A white cover dresses the outside of a robot's right front wheel arm and rings its motor. Seen from the right: x forward, z up from the floor; "out" is from the robot's middle, in mm.

- It sits on an outer plate from 157 to 161 out, 49 high about z = 50, round-ended at the axle (124, 50). M3 threads in the plate: (-17, 58) and (38, 41). Screw heads on the plate stand up to 3 mm out.
- A gearbox, 60 square and 82 across its corners, passes through about (-30, 118). A trim disc, 89.5 across and 2 thick, fills the gap round it and needs a seat at 170 out.
- The tyre reaches 154.5 out.
- A separate cover dresses the rear of the plate. Its front edge passes the motor's axis (-30, 118) at 49.5, below and behind it, and falls forward at 35 degrees from upright.
- A panel will lie on the cover's face at 169 out. Its four hooks, 8 wide, go through to the plate at x = 18 and 106, 14 to 16.3 above and below z = 50. Behind it: a lamp board, 82 x 22, centred at (91, 50).
- M4 socket screws at (-58, 39), (-66, 50), (52, 39) and (52, 61) must be reached with the cover on, where it covers them.
- A cable way, 24 x 16, at (4, 50). 120 a year.

The face blends an arm into a ring, with bevels and a hollow back. That suits sintered PA12, filled and painted, at this volume.

The arm follows the plate with a radius of 28 about the axle. It starts at 157 out, 2.5 mm clear of the tyre, and slopes in by 8.5 to a flat face at 169. The shell is 2.5 thick.

The ring is 95 across and stands out to 174.5. Its bore is 90, with a ledge of 86 on which the trim disc is bonded. The ledge still clears the gearbox's corners by about 2 mm, so the cover goes on over the motor. A small radius leads from ring to face.

Both M3 screws sit in wells that the panel later hides. The bosses under these wells reach 161 out and sit on the plate. If they ended at 161.2, as the ring does where it crosses the plate, the screws would draw the whole cover in by 0.2 mm. So the ring is cut for the plate before it joins the arm, which spares the bosses. Under the panel there are also two windows for the rear hooks, the cable's way, and a 92 x 30 opening for the lamp board. Notches in this opening's edge pass the front hooks, and leave 9 mm for a tool at the two module screws that the cover hides.

CAD program (FreeCAD, mm):

```python
"""Right front arm cover, drawn as seen from the right: x is forward, y is up from the floor (the brief's z), z is out from the robot's middle."""

import math
import FreeCAD as App
import Part
from FreeCAD import Vector

AXLE_X, AXLE_Z = 124, 50
AXLES = [(-AXLE_X, AXLE_Z), (AXLE_X, AXLE_Z)]
MOTOR_X, MOTOR_Z, MOTOR_TURN = -30, 118, 35
GAP = 0.5
SKIN = 2.5
PLATE = 4
OUTER_OUT = 157
OUTER_FACE = OUTER_OUT + PLATE
ARM_R = 28
OUTER_R = 24.5
FRONT_SLANT, REAR_SLANT = 22, 180 + MOTOR_TURN  # normals of the two edges that fall from the motor
MOUNT_SCREWS, ACCESS_D = [(-58, 39), (-66, AXLE_Z), (52, 39), (52, 61)], 9  # reached with only the arm panels off
WAY_X, WAY_L, WAY_W = 4, 24, 16  # the cables' way into the body, which passes the motor's plug
RING_R = 47.5
RING_OUT = 174.5
RING_BLEND = 2.8
COLLAR_OUT = 170
ARM_RIM_OUT = 162.5
ARM_FACE_OUT = 169
ARM_BEVEL = 8.5
FRONT_COVER_SCREWS = [(-17, 58), (38, 41)]
FRONT_HOOKS = (18, 106)
HOOK_W = 8
HOOK_AT = 15.5
LIGHT_X = 91
LIGHT_SIZE = (82, 22)
CLEAR = {2: 2.4, 2.2: 2.4, 2.9: 3.3, 3: 3.4, 4: 4.5, 5: 5.5}


def tangents(circles):
    """For a band laid anticlockwise round circles (x, y, r; r < 0 from outside): x, y, r and the normal's angle where it meets and leaves each."""
    leaves = [math.atan2(b[1] - a[1], b[0] - a[0]) - math.acos((a[2] - b[2]) / math.dist(a[:2], b[:2])) for a, b in zip(circles, circles[1:] + circles[:1])]
    sweeps = [(end - start) % math.tau if c[2] >= 0 else -((start - end) % math.tau) for c, start, end in zip(circles, leaves[-1:] + leaves, leaves)]
    return [(*c, end - sweep, end) for c, sweep, end in zip(circles, sweeps, leaves)]


def polar(x, y, r, angle):
    return x + r * math.cos(angle), y + r * math.sin(angle)


def contour(circles, out):
    """The outline of straights and arcs round such circles, at height out."""
    arcs = [[Vector(*polar(x, y, r, a), out) for a in (start, (start + end) / 2, end)] for x, y, r, start, end in tangents(circles)]
    edges = []
    for arc, following in zip(arcs, arcs[1:] + arcs[:1]):
        edges.append(Part.Arc(*arc).toShape())
        edges.append(Part.LineSegment(arc[2], following[0]).toShape())
    return Part.Wire(edges)


def pad(out, w, h, r, at, amount):
    """A block with round corners; with r = h / 2 a stadium."""
    x, y = at
    if r >= h / 2:
        dx = (w - h) / 2
        circles = [(x - dx, y, h / 2), (x + dx, y, h / 2)]
    else:
        dx, dy = w / 2 - r, h / 2 - r
        circles = [(x - dx, y - dy, r), (x + dx, y - dy, r), (x + dx, y + dy, r), (x - dx, y + dy, r)]
    return Part.Face(contour(circles, out)).extrude(Vector(0, 0, amount))


def discs(out, places, d, amount):
    return [Part.makeCylinder(d / 2, amount, Vector(x, y, out)) for x, y in places]


def slant(normal, distance, z, r):
    """The circle r whose centre lies at height z, and which touches an edge that passes the motor's axis at that distance."""
    a = math.radians(normal)
    return MOTOR_X + (distance - r - (z - MOTOR_Z) * math.sin(a)) / math.cos(a), z, r


def front_arm_outline(out, inset):
    low, high, heel, knee = AXLE_Z - ARM_R + inset, AXLE_Z + ARM_R - inset, 22 - inset, 14 + inset
    return contour([slant(REAR_SLANT, RING_R - 0.3 - inset, low + heel, heel), (*AXLES[1], ARM_R - inset),
                    slant(FRONT_SLANT, RING_R - 0.3 - inset, high + knee, -knee), (MOTOR_X, MOTOR_Z, RING_R - 0.3 - inset)], out)


def arm_body(outline):
    return Part.makeLoft([outline(OUTER_OUT, 0), outline(ARM_RIM_OUT, 0), outline(ARM_FACE_OUT, ARM_BEVEL)], True, True)


def arm_room(outline, screws, hooks):
    """What is taken out of an arm cover: the room for the outer plate, less the bosses; screw wells; holes for the panel's hooks and the mount screws"""
    room = Part.makeLoft([outline(OUTER_OUT - 1, SKIN), outline(OUTER_FACE + GAP, SKIN), outline(ARM_FACE_OUT - SKIN, ARM_BEVEL + 0.8)], True, True)
    room = room.fuse(pad(OUTER_OUT - 1, 2 * (AXLE_X + OUTER_R + 0.5), 2 * OUTER_R + 1, ARM_R, (0, AXLE_Z), PLATE + 1.2))
    room = room.cut(discs(OUTER_FACE, screws, 11, 10))
    holes = discs(OUTER_FACE, screws, CLEAR[3], SKIN)
    holes += discs(OUTER_FACE + SKIN, screws, 6.6, 10)
    depth = ARM_FACE_OUT - OUTER_FACE
    for x in hooks:
        for a in (-1, 1):
            y = AXLE_Z + a * (HOOK_AT - 1)
            holes.append(Part.makeBox(HOOK_W + 1, 3.6, depth, Vector(x - (HOOK_W + 1) / 2, y - 1.8, OUTER_FACE)))
    holes += discs(OUTER_FACE, MOUNT_SCREWS, ACCESS_D, depth)
    return room.fuse(holes).removeSplitter()


axis = Vector(MOTOR_X, MOTOR_Z, 0)
ring = Part.makeCylinder(RING_R, RING_OUT - OUTER_OUT, Vector(MOTOR_X, MOTOR_Z, OUTER_OUT))
ring = ring.makeFillet(0.8, [e for e in ring.Edges if e.CenterOfMass.z > RING_OUT - 0.01])
# room for the outer plate, cut here so that the arm's screw bosses still reach the plate
ring = ring.cut(Part.makeBox(2 * AXLE_X, 2 * OUTER_R + 1, PLATE + 0.2, Vector(-AXLE_X, AXLE_Z - OUTER_R - 0.5, OUTER_OUT)))

# the ring blends into the arm's face
x, z = MOTOR_X + RING_R + RING_BLEND, ARM_FACE_OUT + RING_BLEND
foot = Vector(x, MOTOR_Z, ARM_FACE_OUT)
top = Vector(x - RING_BLEND, MOTOR_Z, z)
mid_x, mid_z = polar(x, z, RING_BLEND, math.radians(225))
profile = Part.Wire([
    Part.Arc(foot, Vector(mid_x, MOTOR_Z, mid_z), top).toShape(),
    *Part.makePolygon([top, Vector(x - RING_BLEND - 1, MOTOR_Z, z), Vector(x - RING_BLEND - 1, MOTOR_Z, ARM_FACE_OUT - 1),
                       Vector(x, MOTOR_Z, ARM_FACE_OUT - 1), foot]).Edges,
])
blend = Part.Face(profile).revolve(axis, Vector(0, 0, 1), 360)
blend = blend.common(Part.makeLoft([front_arm_outline(ARM_FACE_OUT + rise, ARM_BEVEL + 0.1 + 1.3 * rise) for rise in (0, RING_BLEND + 0.5)], True, True))

cover = arm_body(front_arm_outline)
cover = cover.cut(arm_room(front_arm_outline, FRONT_COVER_SCREWS, FRONT_HOOKS)).removeSplitter()
cover = cover.fuse([ring, blend]).removeSplitter()
# bore, with a ledge for the collar
bore = RING_R - SKIN
section = Part.makePolygon([Vector(MOTOR_X + r, MOTOR_Z, z) for r, z in [
    (0, OUTER_OUT), (bore, OUTER_OUT), (bore, COLLAR_OUT - 4), (bore - 2, COLLAR_OUT - 2), (bore - 2, COLLAR_OUT),
    (bore, COLLAR_OUT), (bore, RING_OUT), (0, RING_OUT), (0, OUTER_OUT)]])
cover = cover.cut(Part.Face(section).revolve(axis, Vector(0, 0, 1), 360))
cover = cover.cut(pad(OUTER_FACE, WAY_L, WAY_W, WAY_W, (WAY_X, AXLE_Z), 10))
cover = cover.cut(pad(OUTER_FACE, LIGHT_SIZE[0] + 10, 30, 10, (LIGHT_X + 1, AXLE_Z), 10))  # room for the light board

result = cover.removeSplitter()
Part.show(result)
```
